- Bears the front or rear edge of a floor-standing wafer prober. Two per machine, 240 a year.
- Measure x from the beam's middle and heights from its top face.
- Three levelling feet sit below, at x = -757, 80 and 757. Each screws into a steel boss 24.8 mm across that rises 39 mm above a 40 mm collar, 2 mm thick.
- Four cross members, 80 mm wide and 40 mm high, butt against the inner side at x = -757, 80, 480 and 757, tops level.
- A 6 mm floor plate lies on top. A 3 mm plate covers each end; all must stay within 1,600 mm.
- The machine weighs up to 700 kg. Half of it is spread along this beam, which may rest on its outer feet alone during levelling.
- On its castors, the top face is 76 mm above the ground. Feet and collars, screwed right in, take 31 mm below the beam and must clear the ground.

The beam is a long, straight member in bending, so I saw it from 80 x 40 x 3 mm hollow section in S235, which welds readily to the cross members and floor plate.

- **Height:** 76 - 31 leaves 45 mm. A 40 mm section keeps the raised feet 5 mm off the ground.
- **Strength:** on the outer feet alone, the moment is 3,434 N x 1.514 m / 8 = 650 N m. The weakest section is at the middle foot's holes, with a modulus of about 6,200 mm³. That gives about 105 MPa against a yield of 235 MPa.
- **Foot holes:** the 25 mm holes pass through both walls. Each boss is therefore held at top and bottom, and a sideways push on a foot does not bend a single 3 mm wall.
- **Length:** 1,588 mm, or 1,594 mm with the end plates.
- **Vent:** a 4.5 mm hole in the underside lets hot gas out while the closed tube is welded.

CAD program (build123d, mm):

```python
"""Base beam. The origin is at the middle of the tube, 20 mm under its top face; FOOT_X counts from the machine's left side, 800 mm from the beam's middle."""

from build123d import *

WIDTH = 1600
TUBE, TUBE_WALL, BASE_TUBE_W = 40, 3, 80
BASE_INSET = 3
FOOT_X = (43, 880, 1557)
FOOT_BOSS_HOLE = 25
TUBE_VENT_X = -130
CUT = Mode.SUBTRACT


def about(size, middle=0):
    return middle - size / 2, middle + size / 2


def block(xs, ys, zs, mode=Mode.ADD, r=0, along=Axis.Z):
    """A block between three pairs of planes; r rounds the edges along one axis."""
    (x0, x1), (y0, y1), (z0, z1) = sorted(xs), sorted(ys), sorted(zs)
    box = Solid.make_box(x1 - x0, y1 - y0, z1 - z0, Plane((x0, y0, z0)))
    add(box.fillet(r, box.edges().filter_by(along)) if r else box, mode=mode)


def disc(d, z0, z1, mode=Mode.ADD, at=((0, 0),)):
    """Upright cylinders between two heights."""
    add([Solid.make_cylinder(d / 2, abs(z1 - z0), Plane((p[0], p[1], min(z0, z1)))) for p in at], mode=mode)


HALF = TUBE / 2
BASE_LENGTH = WIDTH - 2 * (BASE_INSET + TUBE_WALL)


def tube(length, width=TUBE):
    """Cold-formed hollow section along x, EN 10219, with a vent for welding."""
    block(about(length), about(width), about(TUBE), r=2 * TUBE_WALL, along=Axis.X)
    block(about(length), about(width - 2 * TUBE_WALL), about(TUBE - 2 * TUBE_WALL), CUT, TUBE_WALL, Axis.X)
    disc(4.5, -HALF, 0, CUT, [(TUBE_VENT_X, 0)])


with BuildPart() as piece:
    tube(BASE_LENGTH, BASE_TUBE_W)
    disc(FOOT_BOSS_HOLE, -HALF, HALF, CUT, [(x - WIDTH / 2, 0) for x in FOOT_X])

result = piece.part
```
